- Two of these hold an ejector cylinder behind a moving platen, 170 apart, and guide the yoke that it pushes.
- Datum: the cylinder head's front face. The platen's back is at 110, with tapped holes M16, 31 deep.
- The head is 65 thick, with 17.5 holes and an M16 nut behind.
- Yoke: 25 thick, with plain bushes of 30 bore. It travels from 15–40 to 80–105.
- Force: the ejector's 50 kN tries to part head and platen, so 25 kN pulls on each.
- Mist of water and release agent; one stroke each way per shot.
- 240 a year.

One turned piece does both jobs: its shoulders space head and platen 110 apart, and its middle guides the yoke. The middle is ground to 29.94 for the 30 mm bushes and hard chromed against wear and wet.

The pull is worst in the 13 mm relief behind the platen thread. There 25 kN over 133 mm² gives 188 MPa. C45 carries that once; as it can return at every shot, the thread must be tightened hard against its shoulder, and a fatigue test has to confirm it.

The M16 end is 25 long and stays clear of the hole's bottom. The rear shank is 83 long: 65 through the head and 18 for the nut.

Two flats, 27 across, let a spanner screw the pillar home. They end 13 from the head, and the yoke never comes nearer than 15, so its bushes don't run over them.

The part in build123d (millimetres):

```python
"""Ejector pillar."""

from build123d import *

CUT = Mode.SUBTRACT
BOTH = (-1, 1)
PLAY = 0.06  # of running fits, off the shaft
PITCH = {4: 0.7, 5: 0.8, 6: 1, 8: 1.25, 10: 1.5, 12: 1.75, 16: 2, 20: 2.5, 24: 3}
G14, G38, G12, G34, G1, UNF78 = 13.157, 16.66, 20.96, 26.44, 33.25, 22.23  # ISO 228 pipe threads, and 7/8-14 UNF
PITCH |= {G14: 1.337, G38: 1.337, G12: 1.814, G34: 1.814, G1: 2.309, UNF78: 1.814}
EJECT_HEAD = 65
PILLAR_D = 30
PILLAR_L = 110


def block(x0, x1, y0, y1, z0, z1, mode=Mode.ADD):
    with Locations(((x0 + x1) / 2, (y0 + y1) / 2, (z0 + z1) / 2)):
        Box(abs(x1 - x0), abs(y1 - y0), abs(z1 - z0), mode=mode)


def outline(plane, corners):
    """A polygon; a corner's third number is its radius."""
    with BuildSketch(plane) as sketch:
        Polygon(*[c[:2] for c in corners], align=None)
        for c in corners:
            if len(c) > 2:
                fillet(sketch.vertices().sort_by_distance(c[:2])[0], c[2])
    return sketch.sketch


def turned(corners, place=Location(), mode=Mode.ADD):
    """An outline of (radius, z) turned about z."""
    revolve(outline(Plane(place * Rot(90, 0, 0)), corners), Axis.Z.located(place), mode=mode)


def shaft(steps, z=0, edge=1, place=Location(), shoulder=0):
    """Steps of (diameter, length) from z upward. Both ends are chamfered by edge, and the larger steps by shoulder."""
    corners = [(0, z)]
    for k, (d, length) in enumerate(steps):
        start, end = [edge if n in (-1, len(steps)) else shoulder * (d - steps[n][0] > 5) for n in (k - 1, k + 1)]
        corners += [(d / 2 - start, z)] * bool(start) + [(d / 2, z + start), (d / 2, z + length - end)] + [(d / 2 - end, z + length)] * bool(end)
        z += length
    turned(corners + [(0, z)], place)


def stud(d, length, pitch=None):
    """The steps of a thread and its relief, tip first."""
    pitch = pitch or PITCH[d]
    return [(d, length - 2 * pitch), (round(d - 1.5 * pitch, 1), 2 * pitch)]


def spanner_flats(across, z0, z1):
    for s in BOTH:
        block(s * across / 2, s * across, -across, across, z0, z1, CUT)


with BuildPart() as pillar:
    shaft([(16, EJECT_HEAD + 18), (PILLAR_D - PLAY, PILLAR_L), *stud(16, 25)[::-1]], -EJECT_HEAD - 18, 1.5, shoulder=1)
    spanner_flats(27, 0, 13)

result = pillar.part
```
